At the stern of our underwater vehicle, upright tubes keep knocks off the electrical plugs. They must come out for service, and your part holds a tube's lower end. Datum is the centre of the cage's lower ring, a 22 mm tube of 316 with a 1.2 mm wall that runs athwart here. The upright's axis stands 40 mm astern of it. The upright ends in a flat 16 mm face, 3 mm above the ring's centre, with a blind M8 thread 16 mm deep facing down. If the vehicle is set down hard on its stern, each end of an upright sees up to 330 N, in any direction. The part stays on the ring for good. Sea water, 40 pieces a year.

A flat tongue, welded to the ring and pierced for an M8 screw from below, does this with one rib under it. I take 6 mm plate of 316 for both, the ring's own steel. The tongue is centred on the ring's height, so that its top is the 3 mm seat asked for.

From the hole to the tube's surface is 29 mm. With 330 N acting up or down, the weld sees 9.6 N m. The tongue's section of 30 × 6 mm would alone turn that into 53 MPa, about a quarter of yield.

The ring's 1.2 mm wall is the weaker side. From a tongue alone the moment would enter it along 30 mm, half above the tongue and half below: 160 N mm on each mm, or some 660 MPa, three times yield. The wall beyond the tongue's edges helps, but I can't count on it for that much, and a hard knock could dent the ring. So an upright rib stands under the tongue's middle, 8 mm deep, coped and welded to the ring and level with its underside. Its tip is cut off where it is as thin as the ring's wall, or it would burn away in welding.

With the rib, the moment enters the ring as a push and a pull some 10 mm apart, of 960 N each. The rib's force runs along the wall, where 6 × 1.2 mm take it at 133 MPa, under two thirds of yield. The tongue's force stands square on the wall, along 30 mm. The usual rule for a plate along a round tube, 5 × yield × wall² × (1 + length / (4 × diameter)), allows 2 kN there, twice what comes.

The rib ends 11 mm short of the hole's axis. That leaves 4.5 mm to the screw's 13 mm head, for a 3 mm weld all round the rib and the screw's play.

The free end is a 15 mm radius round the hole. It supports the upright's whole 16 mm face and leaves no corner to catch a line. The hole is 9 mm, whose play takes up what welding moves. An M8 × 20 screw then has 14 mm of thread in the upright. Tongue and rib are laser-cut and tumbled before they are welded.

The model, in OpenSCAD:

```openscad
// Lower stern lug.
//
// The origin is on the hole's axis, in the plate's underside: 40 mm astern of the ring's centre and 3 mm below it. y points astern, z up.

$fn = 96;

CLEAR_8 = 9;
RING_D = 22;
LOWER_RING = [288, 360, 90];
FLOOR_T = 6;
STERN_POST_Y = 400;
STERN_LUG_W = 30;
RIB_END = 11;  // where the rib ends: short of the hole's axis,
RIB_TIP = 5;   // and astern of the ring's centre
ring_y = LOWER_RING[1] - STERN_POST_Y;

module plate() {
    length = -ring_y - RING_D / 2;
    linear_extrude(FLOOR_T)
        difference() {
            union() {
                translate([-STERN_LUG_W / 2, -length])
                    square([STERN_LUG_W, length]);
                circle(d = STERN_LUG_W);
            }
            circle(d = CLEAR_8);
        }
}

// the rib, coped to the ring and level with its underside
module rib() {
    height = (RING_D - FLOOR_T) / 2;
    rotate([90, 0, 90])
        linear_extrude(FLOOR_T, center = true)
            difference() {
                translate([ring_y + RIB_TIP, -height])
                    square([-ring_y - RIB_TIP - RIB_END, height]);
                translate([ring_y, FLOOR_T / 2])
                    circle(d = RING_D);
            }
}

union() {
    plate();
    rib();
}
```
